This floor in the tail of a drone's pod carries the motor's mount, a motor controller of 55 x 26 mm and two circuit boards; 200 are needed a year. Measured from the wing's datum (x forward, y left), it fits between ribs with inner faces at y ±97, each with a slot of 24.2 x 3.2 mm at x 100; it stays behind a 12 mm cross tube at x 130 and ends at tail edges that run from x -26, y ±18 forward and outward, at 24° to the y axis. The mount's cup is 30 mm wide and reaches forward to x 0; its two side tabs lie on the floor and are screwed down at x 7 and 21, y ±22, with up to 25 N of thrust and 0.5 N m; two webs below stand at y ±28 to 31, each with tabs 24 mm wide at x 30 and 80, and the boards' holes form rectangles of 74 x 42 mm round (77, -43) and 64 x 38 mm round (80, 43).

A flat floor with many holes in exact places suits laser-cut plywood: 3 mm thick, light, and easy to glue to its neighbours.

Side tabs 24 mm wide enter the ribs and fix the height and the fore-and-aft place without a jig of their own. The front edge stops at x 121, 3 mm short of the cross tube. At the rear, a notch 30.4 mm wide lets the motor mount's cup sink through the deck, so the thrust line stays close to the wood.

Four holes of 4.2 mm take M3 tee nuts, because screws straight into 3 mm plywood would soon strip. Four slots of 24.2 x 3.2 mm take the webs' tabs, with 0.2 mm of play for glue. Eight 3.2 mm holes carry the boards' standoffs. Two windows under the boards, 46 and 54 mm long and 20 mm wide, save nearly 4 g.

The part in OpenSCAD (millimetres):

```openscad
// Tail deck. Carries the motor cup, the controller and the boards.

$fn = 96;

SIDES = [1, -1];  // left, right
FIT = 0.2;  // play of tabs, glued seats and printed fits
ROOT_Y = 100;
ROOT_TE = 20;
POD_Y = 120;
TAIL_X = -26;
TAIL_Y = 18;
TAIL_SWEEP = atan2(ROOT_TE - TAIL_X, POD_Y - TAIL_Y);
PLY = 3;
RIB_Y = ROOT_Y - PLY;
TAIL_DECK_X = 121;
TAB = 24;
TAIL_TAB = 100;
WEB_Y = 28;
WEB_TABS = [30, 80];
TAIL_WINDOWS = [[80, 47, 46, 20], [78, -47, 54, 20]];  // x, y, length, width
TEE_HOLE = 4.2;
MOTOR_X = -28;
CUP_D = 30;
CUP_L = 28;
CUP_SCREWS = [for (x = [7, 21], s = SIDES) [x, s * 22]];
BOARD_EDGE = 4;
AUTOPILOT = [82, 50];
AUTOPILOT_AT = [77, -43];
POWER_BOARD = [72, 46];
POWER_BOARD_AT = [80, 43];

function board_holes(size, at = [0, 0]) = [
    for (a = SIDES, b = SIDES)
        at + [a * (size.x / 2 - BOARD_EDGE), b * (size.y / 2 - BOARD_EDGE)]
];

BOARD_HOLES = concat(
    board_holes(AUTOPILOT, AUTOPILOT_AT),
    board_holes(POWER_BOARD, POWER_BOARD_AT)
);

half = [
    [MOTOR_X + CUP_L + FIT, CUP_D / 2 + FIT],
    [TAIL_X, CUP_D / 2 + FIT],
    [TAIL_X, TAIL_Y],
    [TAIL_X + (RIB_Y - TAIL_Y) * tan(TAIL_SWEEP), RIB_Y],
    [TAIL_DECK_X, RIB_Y]
];

module outline() {
    polygon(concat(
        half,
        [for (i = [len(half) - 1 : -1 : 0]) [half[i].x, -half[i].y]]
    ));
    translate([TAIL_TAB, 0])
        square([TAB, 2 * ROOT_Y - FIT], center = true);
}

module rounded_rectangle(length, width, r) {
    offset(r = r)
        square([length - 2 * r, width - 2 * r], center = true);
}

linear_extrude(height = PLY)
    difference() {
        outline();

        for (p = CUP_SCREWS)
            translate(p)
                circle(d = TEE_HOLE);

        for (x = WEB_TABS, s = SIDES)
            translate([x, s * (WEB_Y + PLY / 2)])
                square([TAB + FIT, PLY + FIT], center = true);

        for (p = BOARD_HOLES)
            translate(p)
                circle(d = 3.2);

        for (w = TAIL_WINDOWS)
            translate([w[0], w[1]])
                rounded_rectangle(w[2], w[3], 8);
    }
```
